During a neck stretch, two soft supports hold the patient's head from below, one on each side of the neck, and pull it gently. Design one that fits both sides when turned round.

It moves on a slider. Across the table, the slider's centre travels between 40 and 66 mm from the midline, and the support must never cross that line. Along the table, it runs in a channel 62 mm wide between low lips. A metal core stands on the slider: 40 mm along the table, 25 mm across and 55 mm high. Across, it reaches from 8 mm on the neck's side of the slider's centre to 17 mm on the other.

The head pulls each support toward the feet with 74 N. Skin and disinfectant touch it every day. 240 a year.

Skin contact and daily wiping rule out open cut foam, which would need a sewn cover on a small curved shape. Self-skinning foam, moulded round the core, gives a closed surface and a firm grip on the metal in one step.

The base is 72 mm across, so at the inner end of travel it stops 4 mm short of the midline. Along the table it is 58 mm, 2 mm clear of each lip. It stands 98 mm high. The neck's side slopes at about 62° from a round toe to a narrow, rounded top, so the two supports form a V that centres the neck.

The end faces lean in by 3°, which helps the wedge leave its mould, and their edges are rounded by 8 mm. Foam is thinnest at the core's top corners toward the neck, about 5 mm, so the support feels firm there; the 43 mm above the core is all soft.

The part in CadQuery (millimetres):

```python
"""Neck wedge."""

import math
import cadquery as cq

WEDGE = ((-36, 0), (36, 0), (34, 98, 11), (8, 98, 11), (-35, 16, 24))  # seen from the feet, the neck on its left
WEDGE_L, WEDGE_TAPER, WEDGE_EDGE = 58, 3, 8
CORE = (40, 25, 55)
CORE_OFF = 4.5


def outline_prism(length, *corners):
    """A prism along X, its outline through (y, z) or (y, z, corner radius)."""
    prism = (
        cq.Workplane("YZ", origin=(-length / 2, 0, 0))
        .polyline([c[:2] for c in corners])
        .close()
        .extrude(length)
    )
    for y, z, r in (c for c in corners if len(c) == 3):
        prism = prism.edges(cq.selectors.NearestToPointSelector((0, y, z))).fillet(r)
    return prism


def wedge_flanks(height=110, depth=100):
    """The space between the two leaning flanks."""
    foot = WEDGE_L / 2
    head = foot - height * math.tan(math.radians(WEDGE_TAPER))
    return (
        cq.Workplane("XZ", origin=(0, depth / 2, 0))
        .polyline([(-foot, 0), (foot, 0), (head, height), (-head, height)])
        .close()
        .extrude(depth)
    )


def wedge_core_blank():
    return cq.Workplane("XY", origin=(0, CORE_OFF, 0)).box(*CORE, centered=(True, True, False))


piece = outline_prism(2 * WEDGE_L, *WEDGE).intersect(wedge_flanks())
piece = (
    piece.faces("<X or >X")
    .edges()
    .filter(lambda e: e.Center().z > 1)
    .fillet(WEDGE_EDGE)
)
piece = piece.cut(wedge_core_blank())

result = piece
```
